Under the canopy of a spraying drone, three electronic modules need a shelf that lifts out as one. They are a flight controller (72 x 48 mm, 90 g), a power module (48 x 30 mm, 40 g) and a receiver (44 x 26 mm, 18 g), all held by adhesive foam pads. Their longer sides lie across the aircraft, and their sockets are in the left and right ends.

The shelf stands on four spacers, 8 mm high with M3 threads, at x = ±30, y = ±68 from the body's centre. Below it is an opening 120 mm across, through which up to five leads of 2.5 to 3 mm drop on each side, between y = -30 and 20. The arms' supply leads loop up in the opening, to 4 mm below the shelf.

Allow for 10 g of shock, about 15 N in all. The flight controller holds the motion sensors, so the shelf mustn't ring with the two-bladed rotors, which turn at up to 4300 rpm. It's dry in there apart from condensation. 2,000 a year.

Three modules of 148 g ask for little strength, so this is a flat plate. Glass-epoxy laminate, 5 mm thick, is stiff, insulates under live modules and needs no coating. It is drilled and routed from sheet, with no tool to pay for.

The modules stand in a row along y. Their depths add up to 104 mm, and with gaps between them they fit a plate 150 mm long. The 3.4 mm holes sit 7 mm from its ends. The width is 128 mm, and the corners are cut off where nothing stands.

A slot 16 mm wide and 76 mm long runs down each side. It starts 6 mm beyond the controller's end, so that the leads drop straight from their sockets into the opening. Between the spacers, 15 N at mid-span bends the plate by about 0.05 mm, which leaves nearly the whole 4 mm over the arms' leads.

The motion sensors set the material and the thickness. Phenolic laminate 2 mm thick would be too limp for them. At 7.5 N/mm, with about 0.12 kg moving, it would ring at √(7500 / 0.12) / 2π = 40 Hz, and the rotors pass through that on their way to 72 Hz. The 5 mm glass-epoxy is about 45 times as stiff and, at about 140 g, weighs some 100 g more. At 335 N/mm, with about 0.17 kg moving, it rings at about 220 Hz, well above the rotors' 72 Hz and their blades' 143 Hz. At 4 mm it would ring at about 160 Hz, too near the blades. M3 x 8 screws from above hold the plate, and reach 3 mm into the spacers.

The part in FreeCAD (millimetres):

```python
"""Deck."""

import FreeCAD as App
import Part
from FreeCAD import Vector

CLEAR = {3: 3.4, 4: 4.5, 5: 5.5}  # ISO 273 clearance holes
LAMINATE_T = 5  # thickness of the glass-epoxy sheet, which keeps its ringing above the blades' 143 Hz
DECK_W = 128
DECK_L = 150
DECK_SLOT_X = 50
DECK_HOLES = [(x, y) for x in (-30, 30) for y in (-68, 68)]


def both_sides(half):
    return [*half, *[(-x, y) for x, y in half[::-1] if x]]


def slot(x, length, width):
    """A slot along y, centred on (x, 0), through the sheet."""
    r = width / 2
    y = length / 2 - r
    wire = Part.Wire([
        Part.LineSegment(Vector(x + r, -y, 0), Vector(x + r, y, 0)).toShape(),
        Part.Arc(Vector(x + r, y, 0), Vector(x, y + r, 0), Vector(x - r, y, 0)).toShape(),
        Part.LineSegment(Vector(x - r, y, 0), Vector(x - r, -y, 0)).toShape(),
        Part.Arc(Vector(x - r, -y, 0), Vector(x, -y - r, 0), Vector(x + r, -y, 0)).toShape(),
    ])
    return Part.Face(wire).extrude(Vector(0, 0, LAMINATE_T))


def holes(points, d):
    """Round holes through the sheet."""
    return [Part.makeCylinder(d / 2, LAMINATE_T, Vector(x, y, 0)) for x, y in points]


points = both_sides([(36, -DECK_L / 2), (DECK_W / 2, -42), (DECK_W / 2, 42), (36, DECK_L / 2)])
outline = Part.makePolygon([Vector(x, y, 0) for x, y in [*points, points[0]]])
deck = Part.Face(outline).extrude(Vector(0, 0, LAMINATE_T))
deck = deck.makeFillet(8, [e for e in deck.Edges if e.BoundBox.ZLength > LAMINATE_T / 2])

deck = deck.cut([slot(x, 76, 16) for x in (-DECK_SLOT_X, DECK_SLOT_X)])
deck = deck.cut(holes(DECK_HOLES, CLEAR[3]))

result = deck
Part.show(result)
```
